Two struts inside a robot's hand grip end here, and the torch bracket begins. Datum: the middle of the face on the strut ends; Z points away from them.
- Struts: bars 8 mm thick at Y = ±10 mm. Each has an M5 thread at X = 0 and a 3 mm dowel at X = −8.5 mm.
- Grip shell: closes on a round seat 73 mm across, from Z = 0 to 6 mm. The shell's end is 78 mm across.
- Bracket rod: lies along X on a flat at Z = 81 mm. It is held by M5 screws at X = 8.2 and 18.2 mm, and located by two 3 mm dowels at X = 13.2, Y = ±5 mm.
- Load: up to 28 N m if the torch jams.
- The rod must return to its place after removal.
- 5,000 a year, for use beside a welding arc.

The round shell seat and the small rod seat suggest a turned cone. I turn it from 6061-T6: a 73 mm spigot for the shell, a 77 mm band, then a taper to 46 mm at the tip.

Long M5 screws reach the struts from the tip side. Their heads sit in 10 mm bores, 40 mm above the struts, so the rod's seat stays clear of them. If all 28 N m tips the foot across the struts, their 20 mm spacing puts 1.4 kN on a screw.

Reamed holes for two 3 mm dowels at each end bring foot and rod back to their places; the screws only clamp.

A 45° flat cuts away the side of the cone opposite the rod's screws. Nothing bolts on there, and the metal would only load the wrist.

The part in OpenSCAD (millimetres):

```openscad
// Bracket foot. Z counts from the robot's tool flange, so the brief's datum lies at Z = 116.
//
// X = 0 is the foot's own axis, as in the brief; only ROD_SCREWS and ROD_PINS count X from the flange's axis, MOUNT_OFFSET (39.3 mm) away.

$fn = 180;
eps = 0.01;

LEAD_IN = 0.4;
PITCH = 0.8;
DRILL_POINT = 140;
MOUNT_LEAN = 20;
MOUNT_LENGTH = 122;
DISC_T = 8;
STRUT_Y = 10;
STRUT_END = 116;
STRUT_PIN_X = 8.5;
DOWEL_D = 3;
DOWEL_HOLE = 5;
MOUNT_OFFSET = (STRUT_END - DISC_T) * tan(MOUNT_LEAN);
FOOT_R = 38.5;
FOOT_SPIGOT_R = 36.5;
FOOT_TIP_R = 23;
FOOT_RING = 146;
FOOT_END = 197;
FOOT_BEVEL = 154;
ROD_SCREWS = [47.5, 57.5];
ROD_PIN_Y = 5;
ROD_SCREW_D = 5;
ROD_SCREW_DEPTH = 11.5;
STRUT_SCREW_HOLE = 5.5;
STRUT_HEAD_HOLE = 10;
FOOT_SEAT = STRUT_END + 40;
ROD_PIN_X = (ROD_SCREWS[0] + ROD_SCREWS[1]) / 2;

// A blind hole with a drill point, down from the origin.
module drill(d, depth) {
    rotate_extrude()
        polygon([
            [0, eps],
            [d / 2, eps],
            [d / 2, -depth],
            [0, -depth - d / 2 / tan(DRILL_POINT / 2)]
        ]);
}

// A tapped hole: the thread at its full diameter, then the core drill's end.
module tap(d, depth, pitch) {
    translate([0, 0, -depth])
        cylinder(d = d, h = depth + eps);
    drill(d - pitch, depth + 2 * pitch);
}

module foot_body() {
    rotate_extrude()
        polygon([
            [0, STRUT_END],
            [FOOT_SPIGOT_R - LEAD_IN, STRUT_END],
            [FOOT_SPIGOT_R, STRUT_END + LEAD_IN],
            [FOOT_SPIGOT_R, MOUNT_LENGTH],
            [FOOT_R, MOUNT_LENGTH],
            [FOOT_R, FOOT_RING],
            [FOOT_TIP_R, FOOT_END],
            [0, FOOT_END]
        ]);
}

module tip_holes() {
    // strut screw heads
    for (y = [-STRUT_Y, STRUT_Y])
        translate([0, y, FOOT_SEAT])
            cylinder(d = STRUT_HEAD_HOLE, h = FOOT_END - FOOT_SEAT + eps);

    // rod screws
    for (x = ROD_SCREWS)
        translate([x - MOUNT_OFFSET, 0, FOOT_END])
            tap(ROD_SCREW_D, ROD_SCREW_DEPTH, PITCH);

    // dowels
    for (y = [-ROD_PIN_Y, ROD_PIN_Y])
        translate([ROD_PIN_X - MOUNT_OFFSET, y, FOOT_END])
            drill(DOWEL_D, DOWEL_HOLE);
}

module root_holes() {
    for (y = [-STRUT_Y, STRUT_Y]) {
        // strut screws
        translate([0, y, STRUT_END - eps])
            cylinder(d = STRUT_SCREW_HOLE, h = FOOT_SEAT - STRUT_END + 2 * eps);

        // dowels
        translate([-STRUT_PIN_X, y, STRUT_END])
            rotate([180, 0, 0])
                drill(DOWEL_D, DOWEL_HOLE);
    }
}

// Everything above the sloping flat.
module foot_flat() {
    size = 4 * FOOT_R;
    translate([-FOOT_R, 0, FOOT_BEVEL])
        rotate([0, -45, 0])
            translate([-size / 2, -size / 2, 0])
                cube(size);
}

difference() {
    foot_body();
    tip_holes();
    root_holes();
    foot_flat();
}
```
